- Carries two nose lamps and their board on the front of a walking drone.
- Datum: the fixing screw's axis along y; the hull's front face is y = 0, forward is -y, +x is toward the camera.
- Hull: a 7 mm boss on the screw axis stands out to y = -4 and takes a 2.9 × 9.5 mm tapping screw. A rail 16.2 mm wide, from z = 40 to 42, also ends at y = -4.
- Board: 15 mm wide, z = -5.5 to 43, 0.8 mm thick, its rear face on that boss and rail.
- Lenses: 14 mm discs with 10 mm spigots 1.2 mm long, bonded in from the front at z = 17 and 35.5.
- The camera's bay begins at x = 18.5.
- Below the carrier the hull has a bumper: x = -6.5 to 5.5, y = -7 to 6, z = -32 to -12.
- It should come off with one screw. Light knocks and splashes.
- 60 a year.

One screw has to hold the carrier and the board, so the carrier clamps the board against the hull. An 8.4 mm boss round the screw ends at y = -4.8, exactly the board's thickness short of the hull's boss. Two small pegs do the same at the top.

The body is a shallow box, 19 × 53 × 10 mm, with 1.2 mm walls. Its cavity is 16.6 mm wide and drops over the 16.2 mm rail, which keeps it from turning about its single screw. The front is thickened by 3 mm round the screw, so the head sinks in and 2.7 mm of nylon remains under it. The lens holes are 10.3 mm, which leaves room for glue.

On the camera's side, a hollow block with thin walls hangs below the box and ends at x = 17, clear of the bay. It begins at x = 8.5, 3 mm beside the bumper; the slanted web that joins it to the box passes the bumper's upper edge by 0.4 mm. Box, bosses and block come out as one piece in sintered PA12, which suits 60 a year.

The part in CadQuery (millimetres):

```python
"""Left lamp carrier."""

import cadquery as cq

WALL = 1.2
LARGE_CLEAR = 3.4
LARGE_HEAD = 6.2
PUSH = 0.3  # play across a sintered seat into which something is pushed or bonded
LAMP_W = 19
LAMP_DEPTH = 10
LAMP_H = (-8, 45)
LAMP_LEDS = (17, 35.5)
LAMP_PEG = (5, 41)
LAMP_BOARD_GAP = 4
LAMP_SPIGOT_D = 10
THIN_BOARD_T = 0.8

w, (low, high) = LAMP_W / 2, LAMP_H
middle = (low + high) / 2

carrier = (
    cq.Workplane("XZ")
    .center(0, middle)
    .rect(LAMP_W, high - low)
    .extrude(LAMP_DEPTH)
    .edges("|Y")
    .fillet(3)
    .faces("<Y")
    .edges()
    .chamfer(0.8)
)

foot = (
    cq.Workplane("XZ", origin=(0, -LAMP_DEPTH, 0))
    .center(0, 0.25)
    .rect(13, 14.5)
    .extrude(3)
    .edges("|Y")
    .fillet(2)
)
carrier = carrier.union(foot)

shield = (
    cq.Workplane("YZ", origin=(w - 1, 0, 0))
    .polyline([(-18, -10), (-16, -8.3), (-1, -8.3), (-1, -33), (-12, -40), (-18, -39)])
    .close()
    .extrude(8.5)
)
web = (
    cq.Workplane("XZ", origin=(0, -1, 0))
    .polyline([(w - 7, low + 1), (w - 1, -15.5), (w + 5, -9), (w - 0.5, 0), (w - 0.5, low + 1)])
    .close()
    .extrude(LAMP_DEPTH - 2)
)
shield_pocket = (
    cq.Workplane("YZ", origin=(w, 0, 0))
    .polyline([(-17, -10.5), (2, -10.5), (2, -29.5), (-12.3, -38.7), (-17, -38)])
    .close()
    .extrude(6.5)
)
carrier = carrier.union(shield).union(web).cut(shield_pocket)

pocket = (
    cq.Workplane("XZ")
    .center(0, middle)
    .rect(LAMP_W - 2 * WALL, high - low - 2 * WALL)
    .extrude(LAMP_DEPTH - WALL)
    .edges("|Y")
    .fillet(1.5)
)
carrier = carrier.cut(pocket)

reach = LAMP_DEPTH - LAMP_BOARD_GAP - THIN_BOARD_T
boss = cq.Workplane("XZ", origin=(0, -LAMP_DEPTH, 0)).circle(8.4 / 2).extrude(-reach)
pegs = (
    cq.Workplane("XZ", origin=(0, -LAMP_DEPTH + 1, 0))
    .pushPoints([(-LAMP_PEG[0], LAMP_PEG[1]), LAMP_PEG])
    .circle(2.4 / 2)
    .extrude(-(reach - 1))
)
carrier = carrier.union(boss).union(pegs)

carrier = (
    carrier.copyWorkplane(cq.Workplane("XZ", origin=(0, -LAMP_DEPTH - 3, 0)))
    .pushPoints([(0, 0)])
    .cboreHole(LARGE_CLEAR, LARGE_HEAD, 5.5, 12)
    .copyWorkplane(cq.Workplane("XZ", origin=(0, -LAMP_DEPTH, 0)))
    .pushPoints([(0, z) for z in LAMP_LEDS])
    .hole(LAMP_SPIGOT_D + PUSH, WALL)
)

result = carrier
```
